In a robot vacuum the brush head swings with the floor, while the dust bin behind it stays still. This piece joins their air paths and must not rub on the bin's gasket.

Datum: x from the centre line, z from the floor, d forward from the gasket side's reference plane.

- Head: pivot at d 86.9, z 22, with 0.15 mm of play to each side; its throat ends on an arc of radius 81.7 about the pivot, 70 mm wide, z 25 to 49.5 when level. Below the throat an apron on the same arc reaches down to z 13.5, and covers the frame's opening when the head is up. The head swings 3° down and 7° up.
- Bin: 3 mm foam gasket, face about 0.2 mm behind d 0, opening x ±32, z 28 to 45; 0.04 MPa at one third squeeze.
- Held below on a floor at z 13, between side guides at x ±42.2 in a 2 mm slot, d -0.1 to 1.9, whose front wall has a 1 mm radius at its foot; above in a 1.85 mm slot, d -0.1 to 1.75, z 66 to 70.
- Suction up to 2,000 Pa, with dust and grit. 60,000 a year.

The frame stands still on the gasket and lets the throat sweep past its front. That front is therefore hollowed to a radius of 82.3 mm about the head's pivot, which leaves 0.6 mm of air at every angle while nothing shifts. At 7° up the throat's top rises about 9 mm to z 58.7, so the curved face runs on to z 61.5.

A radius of 82 mm would leave 0.3 mm, which is too little. The foam pushes the frame forward, by 0.2 mm in the lower slot and 0.05 mm in the upper one, which takes about 0.17 mm at the throat's foot; the pivot's play can take another 0.15 mm, 0.32 mm in all. The throat could then rub on the frame. At 82.3 mm there is still 0.28 mm of air at worst. The wider gap lets in more air past the throat, which costs some suction.

A flat back plate, 1.7 mm thick and 84 mm wide, drops into both slots. No screws are needed, and ABS is stiff enough.

Pressing the whole back into the foam would push the bin out. A bead 1.2 mm wide and 1.1 mm high does the sealing instead: 169 mm × 1.2 mm × 0.04 MPa is about 8 N.

When the head hangs low, its throat lies below the opening. A ramp leads the dirt up to the sill. The thick block over the opening is hollowed from behind, leaving walls of about 2 to 3.5 mm.

The part in CadQuery (millimetres):

```python
"""Throat frame."""

import cadquery as cq

WALL = 2
DRAFT = 0.6
FLOOR = 13
DECK = 70
WELL_R = 1.5
PIVOT_Y = -46
PIVOT_Z = 22
THROAT_W = 35
THROAT_R = 82.3  # 0.6 more than the head's throat, for the play of frame and pivot
FRAME_Y = 40.9
FRAME_W = 42
FRAME_T = 1.7
INLET_Z = (28, 46)


def rect(x0, x1, y0, y1, r):
    return (
        cq.Sketch()
        .push([((x0 + x1) / 2, (y0 + y1) / 2)])
        .rect(x1 - x0, y1 - y0)
        .reset()
        .vertices()
        .fillet(r)
    )


def framed(x0, x1, y0, y1, out, r=2):
    return rect(x0 - out, x1 + out, y0 - out, y1 + out, r)


def make_throat_frame():
    """Stands still on the bin's gasket, while the head's throat swings along its curved front. Drawn on its back, +z toward the head: y here is the brief's z, and z here is its d."""
    half, low, top, pivot = THROAT_W - 0.4, 22.3, 61.5, (PIVOT_Z, FRAME_Y - PIVOT_Y)
    sill, lintel = INLET_Z[0] - 0.3, INLET_Z[1] - 1
    opening = (WALL - half, half - WALL, sill, lintel)

    plate = cq.Workplane("XY").placeSketch(rect(-FRAME_W, FRAME_W, FLOOR, DECK - 0.1, 2)).extrude(FRAME_T)
    # lead-in, and room for the radius at the foot of the lower slot's front wall
    lead_in = (
        cq.Workplane("YZ")
        .polyline([(FLOOR, FRAME_T - 0.8), (FLOOR + 0.8, FRAME_T), (FLOOR, FRAME_T)])
        .close()
        .extrude(FRAME_W, both=True)
    )

    # the block runs by a radius into the plate that it stands on
    block = (
        cq.Workplane("XY", origin=(0, 0, FRAME_T))
        .placeSketch(rect(-half, half, low, top, 1))
        .extrude(18 - FRAME_T, taper=DRAFT)
    )
    foot = cq.selectors.BoxSelector(
        (-half - 1, low - 1, FRAME_T - 0.01), (half + 1, top + 1, FRAME_T + 0.01)
    )
    throat = cq.Workplane("YZ").moveTo(*pivot).circle(THROAT_R).extrude(FRAME_W, both=True)
    body = plate.cut(lead_in).union(block).edges(foot).fillet(0.8).cut(throat)

    inlet = cq.Workplane("XY").placeSketch(rect(*opening, 2)).extrude(18, taper=DRAFT)
    # ramp from the lowered throat
    ramp = (
        cq.Workplane("YZ")
        .polyline([(sill, 0.8), (low + 2.2, 5), (low + 2, 18), (sill + 1, 18), (sill + 1, 0.8)])
        .close()
        .extrude(half - WALL - 2, both=True)
    )
    body = body.cut(inlet).cut(ramp)

    # a narrow bead seals with a few newtons
    bead = (
        cq.Workplane("XY")
        .placeSketch(framed(*opening, 1.8, 3.8))
        .extrude(-1.1)
        .cut(cq.Workplane("XY").placeSketch(framed(*opening, 0.6, 2.6)).extrude(-1.1))
    )

    hollow = (
        cq.Workplane("XY")
        .placeSketch(rect(WALL - half, half - WALL, lintel + 3.5, top - WALL, WELL_R))
        .extrude(18, taper=DRAFT)
        .cut(cq.Workplane("YZ").moveTo(*pivot).circle(THROAT_R + WALL).extrude(FRAME_W, both=True))
        .faces("%CYLINDER")
        .edges()
        .fillet(0.8)
    )
    return body.union(bead).cut(hollow)


result = make_throat_frame()
```
